We need a closure for the opening under a small quadcopter's body, and it also has to carry the video board.

Take the centre of the opening, on the body's flat underside, as datum. The opening is 30.8 mm wide and runs from 7.9 mm in front to 7.8 mm behind. The body's floor is 1.2 mm thick. Two bosses with 1.1 mm pilot holes for 1.4 mm screws lie 19 mm to either side.

The board measures 28 x 14.6 x 0.8 mm, with parts up to 1.8 mm high on its upper face, and is held by tape. It gives off about 1 W and needs air. Its wires leave upward into the body.

The ground is 6 mm below the underside, and the aircraft lands on grass and carpet. Quantity: 100,000 a year.

The board needs cooling in a space only 6 mm above the ground. A shallow tray does this: it hangs 2.4 mm below the body and leaves 3.6 mm for grass and carpet.

It is moulded in ABS with 1.2 mm walls. Seven slots, each 11 x 1.2 mm, open the floor under the board. Two ribs hold the board 0.8 mm above that floor, so that air reaches its underside, and they give the tape a flat seat.

Four lugs stand up beside the board and enter the body's opening. With 0.15 mm of play on each face they locate the board in the cover and the cover in the body sideways.

The screws lie outside the tray, so a flat tab reaches out to each of them. Ribs and lugs rise straight from the floor, and nothing on the piece is undercut, so a plain two-part mould will do. A foot joins each lug to the tray's side wall: a free-standing lug would leave a slit 1.2 mm deep and only 0.02 to 0.09 mm wide, too thin for the mould's steel. The foot ends at the tray's rim, so that the lug still enters the opening. Lug, foot and wall together are 2.5 mm thick, which may leave a faint sink mark on the tray's side.

CAD program (FreeCAD, mm):

```python
"""Belly cover, drawn in its place on the aircraft: the nose points to -y and the ground is z = 0. The brief's datum lies at x = 0, y = -35.5, z = 6."""

import math
import FreeCAD as App
import Part
from FreeCAD import Vector

WALL = 1.2  # body shells
DRAFT = 0.7  # degrees, on ribs, bosses and pins
SLOPE = math.tan(math.radians(DRAFT))
SMALL_CLEAR = 1.7
BELLY = 6
FLOOR = BELLY + WALL
HATCH, BELLY_BOTTOM, BELLY_SCREW = (15.4, -43.4, -27.7), 3.6, (19, -35.5)  # opening in the floor: half width, from y, to y
VIDEO_W = 28
VIDEO_Y = -35.5
VIDEO_Z = 5.6


def oblong(x0, x1, y0, y1, r=0):
    (x0, x1), (y0, y1) = sorted((x0, x1)), sorted((y0, y1))
    return x0, x1, y0, y1, r


def outline(plan, z, inset=0):
    """The closed line round an oblong, anticlockwise, at height z and moved inward by inset."""
    x0, x1, y0, y1, r = plan
    if r:
        r -= inset
    x0, x1, y0, y1 = x0 + inset + r, x1 - inset - r, y0 + inset + r, y1 - inset - r
    centres = [Vector(x0, y0, z), Vector(x1, y0, z), Vector(x1, y1, z), Vector(x0, y1, z)]
    if not r:
        return Part.makePolygon(centres + centres[:1])
    arcs = [Part.makeCircle(r, centre, Vector(0, 0, 1), start, start + 90) for centre, start in zip(centres, (180, 270, 0, 90))]
    edges = []
    for k, arc in enumerate(arcs):
        edges += [arc, Part.makeLine(arc.Vertexes[-1].Point, arcs[(k + 1) % 4].Vertexes[0].Point)]
    return Part.Wire(edges)


def stack(plan, *levels):
    """A loft of one outline through levels (z, inset): draft and chamfers in one feature."""
    return Part.makeLoft([outline(plan, z, inset) for z, inset in levels], True, True)


def rib(plan, root, tip):
    """A drafted rib or pocket that has its outline at the tip and grows toward the root."""
    return stack(plan, (root, -SLOPE * abs(tip - root)), (tip, 0))


def slot(a, b, width, height):
    """A bar with round ends centred on a and b, extruded upward."""
    along = (b - a).normalize() * (width / 2)
    across = Vector(-along.y, along.x, 0)
    wire = Part.Wire([
        Part.makeLine(a - across, b - across),
        Part.Arc(b - across, b + along, b + across).toShape(),
        Part.makeLine(b + across, a + across),
        Part.Arc(a + across, a - along, a - across).toShape(),
    ])
    return Part.Face(wire).extrude(Vector(0, 0, height))


def make_belly_cover():
    """A vented tray that carries the video board."""
    half, front, rear = HATCH
    screw_x, screw_y = BELLY_SCREW
    plan = oblong(-half - WALL, half + WALL, front - WALL, rear + WALL, 2)
    cover = stack(plan, (BELLY_BOTTOM, 0.6), (BELLY_BOTTOM + 0.6, 0.03), (BELLY, 0))
    ears = slot(Vector(-screw_x, screw_y, BELLY - WALL), Vector(screw_x, screw_y, BELLY - WALL), 4.6, WALL)
    cover = cover.fuse(ears).removeSplitter()
    cover = cover.cut(stack(plan, (BELLY_BOTTOM + WALL, WALL + 0.1), (BELLY + 1, WALL)))

    ribs = []
    for side in (1, -1):
        ribs.append(rib(oblong(side * 10, side * 12.5, VIDEO_Y - 6, VIDEO_Y + 6), BELLY_BOTTOM + 1.1, VIDEO_Z))
        for y in (VIDEO_Y - 5, VIDEO_Y + 5):  # lugs that enter the opening and locate the board
            ribs.append(rib(oblong(side * (VIDEO_W / 2 + 0.15), side * (half - 0.15), y - 1.5, y + 1.5), BELLY_BOTTOM + 1.1, FLOOR))
            ribs.append(rib(oblong(side * (half - 0.5), side * (half + 0.5), y - 1.8, y + 1.8), BELLY_BOTTOM + 1.1, BELLY))  # foot that joins the lug to the wall, up to the rim
    cover = cover.multiFuse(ribs).removeSplitter()

    height = BELLY - BELLY_BOTTOM
    reach = (11 - 1.2) / 2
    openings = []
    for k in range(-3, 4):
        x = 2.8 * k
        openings.append(slot(Vector(x, VIDEO_Y - reach, BELLY_BOTTOM), Vector(x, VIDEO_Y + reach, BELLY_BOTTOM), 1.2, height))
    for side in (1, -1):
        openings.append(Part.makeCylinder(SMALL_CLEAR / 2, height, Vector(side * screw_x, screw_y, BELLY_BOTTOM)))
    return cover.cut(openings).removeSplitter()


result = make_belly_cover()
Part.show(result)
```
